The plate that joins a humanoid robot's trunk to its two legs. Datum: midway between the hip yaw axes, on the underside.

- Hip drives bear on the underside at 118 mm to each side. Each has six M5 on a 44 mm circle, two 6 mm pins standing 4 mm out, 22 ahead of and behind its axis, and a central cable way.
- Each hip can bend the plate with 240 N m and twist it with 100 N m.
- Two trunk plates, 8 thick, stand on top, centred 83 to each side. M4 threads in their lower edges lie 14 ahead and 44, 66 and 90 behind.
- An inertial unit sits on top: two M3, 26 to each side, 8 behind.
- A rear cover is screwed to the side edges, 152 out, with M3 at 24 and 60 behind, 6 up.
- A 9 mm leg cable passes 50 to 72 behind each hip and swings with it, 40° each way. It must go in without being unplugged.
- Room: 318 wide, 64 ahead, 120 behind; the rear cover bevels its rear corners at 45°, from 76 behind at the sides.
- Ten a year.

The plate has to carry each hip's 240 N m inward to the trunk plates, and on from one to the other. I mill it from 7075 plate, 12 mm thick. The weakest section lies between them, across both windows and a pocket, where 39 mm of full thickness remain. Without the pocket's floor that gives 240,000 / (39 x 12² / 6) = 256 MPa, about half of yield.

Twelve millimetres also lets the hip's pins sit in blind holes 6 deep, and sinks the screw heads: M5 by 3 from above, M4 by 5 from below, so nothing stands out below.

The notches are 44 wide and open to the rear, so the leg cables are laid in from behind with their plugs on. At 72 behind, a hip's 40° would carry its cable 72 x sin 40° = 46 mm sideways, and the notch gives it 20 at most, so it rubs on the sides. Square edges would cut its sheath there, so the notches' edges are rounded to 2 mm, above and below.

Two windows, 136 wide, and two pockets that leave a 3 mm floor take out the weight that this section can spare. The land between the pockets carries the inertial unit. Inside corners have a radius of 6.5 or more, so one 12 mm cutter does all the pockets from above. Ten a year would not repay a casting pattern.

CAD program (FreeCAD, mm):

```python
"""Pelvis. It faces -y. Heights count from the hip pitch axes, so the brief's datum lies at z = 168."""

import math
import FreeCAD as App
import Part
from FreeCAD import Vector

HIP_X = 118                 # hip yaw axis from the middle
PITCH = {2.5: 0.45, 3: 0.5, 4: 0.7, 5: 0.8, 6: 1, 8: 1.25}
CLEARANCE = {2.5: 2.9, 2.9: 3.3, 3: 3.4, 4: 4.5, 5: 5.5, 6: 6.6}
COUNTERBORE = {2.5: 5, 2.9: 6.5, 3: 6.5, 4: 8, 5: 10, 6: 11}
LEAD_IN = 0.4               # chamfer on turned edges and on the mouths of seats
POCKET_R = 6.5              # inside corners take a 12 mm end mill

TUBE_D = 12
OUTPUT_BOLTS = (5, 44)      # thread, circle
DOWEL_D = 6
DOWEL_OUT = 4               # the carrier's two pins stand so far out of the output flange
PELVIS_Z = (168, 180)
PELVIS_OUTLINE = [(-152, -43, 16), (152, -43, 16), (152, 76, 12), (124, 103, 12), (-124, 103, 12), (-152, 76, 12)]
PELVIS_WINDOWS = [[(-68, 44, 10), (68, 44, 10), (68, 92, 10), (-68, 92, 10)], [(x, y, POCKET_R) for x, y in ((-68, -34), (68, -34), (68, -17), (-68, -17))]]
PELVIS_NOTCH = (94, 138, 40, 120)  # the leg's cable is laid in from behind, and swings in it with the hip
NOTCH_EDGE_R = 2            # of its upper and lower edges, on which the cable rubs
PELVIS_POCKET = (37, 73, -8, 34)
SIDE_X = (79, 87)


def polar(r, angle):
    return r * math.cos(math.radians(angle)), r * math.sin(math.radians(angle))


def circle_of(d, count, start=0.0):
    return [polar(d / 2, start + k * 360 / count) for k in range(count)]


def rounded(points):
    """A polygon of (x, y, corner radius)."""
    corners, arcs, edges = [Vector(x, y, 0) for x, y, r in points], [], []
    for k, at in enumerate(corners):
        r = points[k][2]
        a = (corners[k - 1] - at).normalize()
        b = (corners[(k + 1) % len(corners)] - at).normalize()
        half = a.getAngle(b) / 2
        back = r / math.tan(half)
        arcs.append((at + a * back, at + (a + b).normalize() * (r / math.sin(half) - r), at + b * back))
    for arc, following in zip(arcs, arcs[1:] + arcs[:1]):
        edges += [Part.Arc(*arc).toShape(), Part.makeLine(arc[2], following[0])]
    return Part.Face(Part.Wire(edges))


def box(u0, u1, v0, v1, r):
    return rounded([(u0, v0, r), (u1, v0, r), (u1, v1, r), (u0, v1, r)])


def pair(u0, u1, v0, v1, r):
    """A box and its mirror image."""
    return [box(u0, u1, v0, v1, r), box(-u1, -u0, v0, v1, r)]


def pad(face, a, b):
    """Extrudes an outline along z from a to b."""
    return face.translated(Vector(0, 0, a)).extrude(Vector(0, 0, b - a))


def spun(profile):
    """A solid of revolution about z."""
    points = [Vector(r, 0, z) for r, z in profile]
    return Part.Face(Part.makePolygon(points + points[:1])).revolve(Vector(0, 0, 0), Vector(0, 0, 1), 360)


def facing(origin, z):
    """A place whose z looks the given way."""
    return App.Placement(Vector(*origin), App.Rotation(Vector(0, 0, 1), Vector(*z)))


def placed(tool, places):
    return [tool.transformed(place.toMatrix()) for place in places]


def drilled(places, d, depth, lead_in):
    """Holes that end in the drill's point."""
    return placed(spun([(0, 0), (d / 2 + lead_in, 0), (d / 2, -lead_in), (d / 2, -depth), (0, -depth - 0.18 * d)]), places)


def clearance(places, d, grip, sink):
    """Clearance holes, counterbored by sink."""
    r, wide = CLEARANCE[d] / 2, COUNTERBORE[d] / 2
    return placed(spun([(0, -grip), (r, -grip), (r, 0), (wide, 0), (wide, sink), (0, sink)]), places)


def tapped(places, d, length, grip):
    """Their threads: blind, with the core hole going on."""
    r, pitch = d / 2, PITCH[d]
    end = -math.ceil(length + 1.6 * pitch)
    core, floor = r - pitch / 2, end - math.ceil(2 * pitch)
    return placed(spun([(0, -grip), (r, -grip), (r, end), (core, end), (core, floor), (0, floor - 0.36 * core)]), places)


def output_face(x, grip):
    """The holes in a link that lies on a drive's output: screws, two reamed dowel holes and the cable way."""
    d, circle = OUTPUT_BOLTS
    thickness = top - under
    screws = [facing((x + u, v, under + grip), (0, 0, 1)) for u, v in circle_of(circle, 6)]
    dowels = [facing((x + u, v, under), (0, 0, -1)) for u, v in circle_of(circle, 2, 90)]
    return [
        *clearance(screws, d, grip, thickness - grip),
        *drilled(dowels, DOWEL_D, DOWEL_OUT + 2, LEAD_IN),
        Part.makeCylinder((TUBE_D + 4) / 2, thickness, Vector(x, 0, under)),
    ]


SIDE_MIDDLE = sum(SIDE_X) / 2
PELVIS_GRIP = 9
PELVIS_BOLTS = [facing((side * SIDE_MIDDLE, y, PELVIS_Z[0] + 5), (0, 0, -1)) for side in (1, -1) for y in (-14, 44, 66, 90)]
IMU_AT = (0, 8, PELVIS_Z[1])
UNIT_FOOT = 26              # half the distance of the two screws that hold each small unit
BELT_BOLTS = [facing((side * (PELVIS_OUTLINE[1][0] + 6), y, sum(PELVIS_Z) / 2), (side, 0, 0)) for side in (1, -1) for y in (24, 60)]


def unit_bolts(at):
    return [facing((at[0] + x, at[1], at[2] + 3), (0, 0, 1)) for x in (-UNIT_FOOT, UNIT_FOOT)]


under, top = PELVIS_Z
part = pad(rounded(PELVIS_OUTLINE), under, top)
openings = [*(rounded(w) for w in PELVIS_WINDOWS), *pair(*PELVIS_NOTCH, POCKET_R)]
part = part.cut([pad(face, under, top) for face in openings])
level = [e for e in part.Edges if e.BoundBox.ZLength < 1]
part = part.makeFillet(NOTCH_EDGE_R, [e for e in level if PELVIS_NOTCH[0] - 1 < abs(e.CenterOfMass.x) < PELVIS_NOTCH[1] + 1])  # only the notches' edges lie there yet
part = part.cut([pad(face, under + 3, top) for face in pair(*PELVIS_POCKET, POCKET_R)])
for x in (HIP_X, -HIP_X):
    part = part.cut(output_face(x, PELVIS_GRIP))
part = part.cut(clearance(PELVIS_BOLTS, 4, top - under - 5, 8))
part = part.cut(tapped(unit_bolts(IMU_AT), 3, 8, 3))
part = part.cut(tapped(BELT_BOLTS, 3, 12, 6))

result = part
Part.show(result)
```
